A pilot in gloves must lock and free a drone's folding arm with this part, without tools. Take the arm's axis as X, with zero at the hinge.

The fixed half has an M55×2 male thread from x −25 to −16.5. From there to its end face at x 6, where the moving half meets it, it is 52 mm across. Inboard of the thread, at x −28 to −25, lies an O-ring that needs a smooth bore of about 55.2 mm. The moving half has a 52 mm collar whose outer edge tapers at 45° from x 13 to x 16, down to a 46 mm body. This part must pull that collar toward the thread.

When released it slides 60 mm outward along the 46 mm body and stays on the arm. A stop ring, 50 mm across, begins at x 83.

Peak rotor thrust bends the joint with 91 N m. Mud, spray and daily use wear the surfaces. Quantity: 400 a year.

The job is that of a union nut: thread at one end, cone at the other. It is turned from 6061-T6, which keeps the arm light, and hard anodised 25 µm against wear on the thread and cone.

It runs from x −29 to 21. A smooth 55.2 mm mouth covers the O-ring, then comes the thread, with 8.5 mm engaged: four and a quarter turns to release. The bore narrows to 52.2 mm over the collar and closes by a 45° cone to 46.2 mm. That end guides it on the body and is too small to pass the stop ring. After 60 mm of travel it ends at x 81, 2 mm short of the ring.

Twelve milled flutes, 1.5 mm deep, and a notched 64 mm flange give gloves a grip. Under the flutes 1.9 mm of wall remains. Taken as a tube it carries 91 N m at 91,000 / 4,225 = 22 MPa. The weak spot is the inboard end of each flute, where only 1.1 mm of metal is left to the corner of the thread's relief. The pull there reaches 91,000 / (π × 27.75²) = 38 N per mm of girth, which shears it with 34 MPa on average; 6061-T6 yields in shear at about 140 MPa.

The part in build123d (millimetres):

```python
"""Lock sleeve. A union nut: it screws on to the hinge's fixed half, and its cone draws the moving half's collar against the fixed half's face, with 1 kN at 9 N m.
Bending passes as thrust through the faces and as pull through the sleeve; the hinge's pin carries none of it."""

from build123d import *

X = Vector(1, 0, 0)
SOCKET_R = 23
LAND_R = 26
COLLAR_END = 16
FORK_FLOOR = -16.5
LOCK_THREAD = 55
LOCK_ZONE = (-25, FORK_FLOOR)
SLEEVE_ENDS = (-29, 21)
SLEEVE_FLANGE = -14
SLEEVE_R = 29.5
FLANGE_R = 32
FLUTES, FLUTE_R, FLUTE_DEEP, NOTCH_DEEP = 12, 6, 1.5, 1


def polar(r, angle, across=0.0):
    """A point in plan: r out along that angle, and across to its left."""
    p = Vector(r, across).rotate(Axis.Z, angle)
    return (p.X, p.Y)


def outline(points, plane=Plane.XY, radius=0):
    with BuildSketch(plane) as sketch:
        with BuildLine():
            FilletPolyline(*points, radius=radius, close=True) if radius else Polyline(*points, close=True)
        make_face()
    return sketch.sketch


def turn(outside, inside=None, axis=Axis.Z):
    """Revolves a wall between two lists of (radius, height), both rising."""
    inside = inside or [(0, outside[0][1]), (0, outside[-1][1])]
    points = list(dict.fromkeys([*outside, *inside[::-1]]))
    revolve(outline(points, Plane.XZ) if axis == Axis.Z else outline([(h, r) for r, h in points]), axis)


def rods(points, way, d, length, mode=Mode.ADD):
    add([Solid.make_cylinder(d / 2, length, Plane(p, z_dir=way)) for p in points], mode=mode)


def drill(points, way, d, depth):
    rods(points, way, d, depth, Mode.SUBTRACT)


THREAD_R = LOCK_THREAD / 2
MOUTH, COLLAR_CONE = SLEEVE_ENDS[0], LAND_R - SOCKET_R
SLEEVE_PLAY, SLEEVE_RELIEF = 0.1, SLEEVE_FLANGE + 1
SLEEVE = ([(FLANGE_R - 0.6, SLEEVE_ENDS[0]), (FLANGE_R, SLEEVE_ENDS[0] + 0.6), (FLANGE_R, SLEEVE_FLANGE - 1), (FLANGE_R - 1, SLEEVE_FLANGE), (SLEEVE_R, SLEEVE_FLANGE),
           (SLEEVE_R, SLEEVE_ENDS[1] - 5), (SLEEVE_R - 2.5, SLEEVE_ENDS[1])],
          [(THREAD_R + 0.6, MOUTH), (THREAD_R + SLEEVE_PLAY, MOUTH + 1), (THREAD_R + SLEEVE_PLAY, LOCK_ZONE[0]), (THREAD_R, LOCK_ZONE[0]), (THREAD_R, SLEEVE_RELIEF),
           (LAND_R + SLEEVE_PLAY, SLEEVE_RELIEF), (LAND_R + SLEEVE_PLAY, COLLAR_END - COLLAR_CONE - SLEEVE_PLAY), (SOCKET_R + SLEEVE_PLAY, COLLAR_END - SLEEVE_PLAY),
           (SOCKET_R + SLEEVE_PLAY, SLEEVE_ENDS[1])])

with BuildPart() as sleeve:
    turn(*SLEEVE, Axis.X)
    for start, length, floor in ((SLEEVE_FLANGE + 2, 40, SLEEVE_R - FLUTE_DEEP), (SLEEVE_ENDS[0], 16, FLANGE_R - NOTCH_DEEP)):
        drill([(start, *polar(floor + FLUTE_R, 360 * k / FLUTES)) for k in range(FLUTES)], X, 2 * FLUTE_R, length)

result = sleeve.part
```
